The cap closes the top of a drone motor's rotating bell and passes 0.15 N m from the magnet ring to the shaft, at up to 13,600 rpm. Heights are from the ring's top edge. The steel ring has a 26 mm bore and a 28 mm outside; in it sit 14 magnets, each 19° wide and 1.5 mm thick, which start at −1.4 mm and must be evenly spaced. The shaft comes from above with a 5.41 mm pilot, then a knurl, and its 8 mm collar stops at +4.4 mm. Inside, fixed coils reach +0.1 mm between 7 and 9.9 mm radius, while the 22 mm stator and an 11 mm bearing tube end at −1.2 mm. Air has to leave through the top. Volume: 120,000 a year.

Running true matters most, because ring and shaft meet only in this piece. It is die-cast in aluminium A380, and the spigot and shaft bore are then turned in one chucking.

The spigot is 26.04 mm across and 1.4 mm deep, a 0.04 mm press in the ring. The bore is 5.4 mm and runs the full 4.4 mm height through a 9.6 mm hub, so pilot and knurl both get length. A small countersink on top leads the shaft in.

The top is 1.6 mm thick and its underside clears the coils by 2.7 mm. Six vents let the air out and leave spokes at least 2.7 mm wide.

Fourteen teeth, 1.3 mm wide, hang 1.2 mm below the spigot. The gaps between magnets are about 1.37 mm there, so the teeth space them during gluing without a separate jig. They stay 0.7 mm outside the stator.

The part in build123d (millimetres):

```python
"""Bell cap."""

import math
from build123d import *

CAST_DRAFT = 3
BELL_D, RING_BORE_D = 28, 26
SPIGOT_H, SPIGOT_BORE_D = 1.4, 23.4
CAP_RIM_H, CAP_H, CAP_WALL = 2.4, 4.4, 1.6
CAP_CROWN_D, CAP_HUB_D = 21, 9.6
CAP_VENTS, CAP_VENT = 6, [(6, 1.9), (10.6, 4.2)]
MAGNETS = 14
MAGNET_ARC = 19
COMB_H, COMB_T, COMB_W, COMB_DRAFT = 1.2, 1, 1.3, 5  # teeth under the cap's spigot that space the magnets
RING_PRESS = 0.04
LEAD_IN = 0.3
CAP_BORE_D = 5.4
DOWN = (0, 0, -1)


def mirrored(points):
    """A half outline above the x axis, closed by its mirror image; anticlockwise."""
    return [(x, -y) for x, y in points] + points[::-1]


def rounded_polygon(points, radius):
    """A polygon with one corner radius, or a radius for each corner."""
    radii = radius if isinstance(radius, list) else [radius] * len(points)
    with BuildSketch(mode=Mode.PRIVATE) as outline:
        Polygon(*points, align=None)
        for point, r in zip(points, radii):
            if r:
                fillet(outline.vertices().sort_by_distance((*point, 0))[0], r)
    face = outline.sketch.face()
    return face if face.normal_at().Z > 0 else -face


def cap_shell(stock=0):
    """The bell's cap without vents or bore, with z = 0 on the flux ring; stock lies on the spigot and its shoulder."""
    lean = math.tan(math.radians(CAST_DRAFT))
    rim, spigot, inner, hub, under = BELL_D / 2, (RING_BORE_D + RING_PRESS) / 2 + stock, SPIGOT_BORE_D / 2, CAP_HUB_D / 2, CAP_H - CAP_WALL
    lead = 0.1 if stock else LEAD_IN
    section = [(0, 0), (hub, 0), (hub + 1.5 * lean * under, under), (CAP_CROWN_D / 2 - 0.5, under), (inner - 0.25, CAP_RIM_H - 0.8), (inner, -SPIGOT_H),
               (spigot - lead, -SPIGOT_H), (spigot, lead - SPIGOT_H), (spigot, -stock), (rim + lean * stock, -stock), (rim - lean * CAP_RIM_H, CAP_RIM_H), (CAP_CROWN_D / 2, CAP_H), (0, CAP_H)]
    with BuildPart() as shell:
        revolve(Plane.XZ * rounded_polygon(section, [0, 0, 0.8, 0.8, 0.8, 0, 0, 0, 0, 0, 1, 2, 0]))
    return shell.part


def cap_casting(stock=0):
    shell = cap_shell(stock)
    with BuildPart() as cap:
        add(shell)
        with BuildSketch(Plane.XY.offset(CAP_H)):
            with PolarLocations(0, CAP_VENTS):
                add(rounded_polygon(mirrored(CAP_VENT), 1.2))
        extrude(amount=CAP_H, dir=DOWN, taper=2 * CAST_DRAFT, mode=Mode.SUBTRACT)
        with BuildSketch(Plane.XY.offset(-SPIGOT_H)):
            with PolarLocations((SPIGOT_BORE_D + COMB_T) / 2 + 0.01, MAGNETS, (360 / MAGNETS + MAGNET_ARC) / 2):
                Rectangle(COMB_T, COMB_W)
        extrude(amount=COMB_H, dir=DOWN, taper=COMB_DRAFT)
    return cap.part


casting = cap_casting()
with BuildPart() as cap:
    add(casting)
    with Locations((0, 0, CAP_H)):
        CounterSinkHole(CAP_BORE_D / 2, CAP_BORE_D / 2 + LEAD_IN, counter_sink_angle=90)

result = cap.part
```
